Under one end of a folding table's top sits a block that guides a round bar to its seat and houses the catch that keeps it there.

Datum: the seated bar's axis, for distances towards the table's edge; the top's underside, for depths.
- Bar: 25 mm across, 21.1 deep. The top is hinged 458.5 mm behind it, at the same depth. As the top closes, the bar must be led to its seat from any depth that it meets the block. On opening it comes over the block from the edge side.
- Catch: a 4 mm plate on a 5 × 28 mm pin at 21 mm, 70 deep. Its head reaches 40 mm from the pin and needs 22° of swing. Its tail runs up to the edge side at 40°, and a finger must get behind it.
- Spring: 8 mm across, 25 long, pressing on the catch 42 deep, from 21 mm outward.
- Two 4 mm screws into the top at 68 and 92 mm.
- Room: 120 mm outward, 110 deep.
- Outdoors, uncoated; 3,000 a year.

The wall that meets the bar is an arc about the top's hinge. Wherever the bar touches it, it is at the right distance, and closing the top brings it to its seat.

The block is teak, 28 mm wide like the pin's length, and 82 mm deep. The edge side slopes at 40°, so the bar rides over it. Behind the wall the slope is cut away down to a 15 mm foot. The gap lets a finger behind the catch's tail, which bridges it. Its inner corner has an 8 mm radius.

A 5 mm slot gives the catch 1 mm of play, and the slot's floor stops it after 22°. The spring's bore is 9 mm and ends 46 mm out, with 5.6 mm of wood behind it.

The pin's hole is 5.1 mm, for a glued pin. Only 8.5 mm of wood lies between it and the wall, and a pin driven in tight could split that. Wall, slot and pin hole are cut in one clamping. Two countersunk holes through the foot take the screws.

CAD program (FreeCAD, mm):

```python
"""Stop block."""

from math import cos, radians, sin, sqrt, tan

import FreeCAD as App
import Part
from FreeCAD import Vector

TOP_T = 25
HEIGHT = 730
UNDERSIDE = HEIGHT - TOP_T
LEAN, CROSS_Z, ARM = 34, 344, 410
HEAD_Y, HEAD_Z = ARM * sin(radians(LEAN)), CROSS_Z + ARM * cos(radians(LEAN))
SCREW_HEAD = 8
SCREW_HOLE = 4.5
SINK_D = 9
PIVOT_DROP = UNDERSIDE - HEAD_Z
BAR_D = 25
STOP_T, STOP_H, STOP_L, STOP_R, ROOT_R = 28, 82, 116, 3, 8
RAMP, HORN_H, FOOT_H, TOE_H = 40, 60, 15, 6  # the catch's tail bridges the finger gap in the ramp
STOP_SCREWS = (68, 92)
CATCH_Y = 21
CATCH_DROP = 70
CATCH_T = 4
SLOT_PLAY = 1
CATCH_R = 40
TAIL_W = 14
TRAVEL = 22
PIN_HOLE = 5.1
SPRING_L = 25
SPRING_DROP, SPRING_HOLE = 42, SINK_D
SLOT_W, SLOT_Y = CATCH_T + SLOT_PLAY, CATCH_Y + CATCH_R * sin(radians(TRAVEL))


def on_ramp(drop, inset=0):
    """The point of the stop block's ramp at this height, or one that lies by inset nearer to the bar."""
    return Vector(0, STOP_L - (drop - TOE_H) / tan(radians(RAMP)) - inset, -drop)


def on_wall(drop):
    """The point of the stop block's wall at this height."""
    return Vector(0, sqrt((2 * HEAD_Y + BAR_D / 2) ** 2 - (drop - PIVOT_DROP) ** 2) - 2 * HEAD_Y, -drop)


root = Vector(0, on_ramp(HORN_H).y, -FOOT_H)


def stop_outline():
    """The wall is an arc about the hinge, so a bar that meets it at any height is in line with its seat."""
    wall = Part.Arc(on_wall(0), on_wall(PIVOT_DROP), on_wall(STOP_H)).toShape()
    rest = Part.makePolygon([
        on_wall(STOP_H),
        on_ramp(STOP_H),
        on_ramp(HORN_H),
        root,
        on_ramp(FOOT_H),
        on_ramp(TOE_H),
        Vector(0, STOP_L, 0),
        on_wall(0),
    ])
    return Part.Wire([wall, *rest.Edges])


def slot_floor():
    """Along the catch's tail, then up behind its head, which it stops when open."""
    end = on_ramp(SPRING_DROP, TAIL_W + SLOT_PLAY)
    bend = Vector(0, SLOT_Y, end.z - (end.y - SLOT_Y) * tan(radians(RAMP)))
    return [end, bend, Vector(0, SLOT_Y, 0)]


def extrude_centred(wire, width):
    """A solid of this width along X, half of it on each side of the wire."""
    return Part.Face(wire).extrude(Vector(width, 0, 0)).translated(Vector(-width / 2, 0, 0))


block = extrude_centred(stop_outline(), STOP_T)
horn_edges = [
    e for e in block.Edges if abs(e.CenterOfMass.x) < 0.001 and e.CenterOfMass.z < 1 - HORN_H
]
block = block.makeFillet(STOP_R, horn_edges)
root_edges = [e for e in block.Edges if e.CenterOfMass.distanceToPoint(root) < 0.001]
block = block.makeFillet(ROOT_R, root_edges)

floor = slot_floor()
slot = extrude_centred(
    Part.makePolygon([
        *floor,
        Vector(0, 0, 0),
        Vector(0, 0, -STOP_H),
        Vector(0, STOP_L, -STOP_H),
        floor[0],
    ]),
    SLOT_W,
)

result = block.cut(slot)
result = result.cut(
    Part.makeCylinder(PIN_HOLE / 2, STOP_T, Vector(-STOP_T / 2, CATCH_Y, -CATCH_DROP), Vector(1, 0, 0))
)
result = result.cut(
    Part.makeCylinder(SPRING_HOLE / 2, CATCH_Y + SPRING_L, Vector(0, 0, -SPRING_DROP), Vector(0, 1, 0))
)
for y in STOP_SCREWS:
    seat = Vector(0, y, -FOOT_H)
    hole = Part.makeCylinder(SCREW_HOLE / 2, 2 * FOOT_H, seat)
    sink = Part.makeCone(SCREW_HEAD / 2, 0, SCREW_HEAD / 2, seat)
    result = result.cut(hole.fuse(sink))

result = result.removeSplitter()
Part.show(result)
```
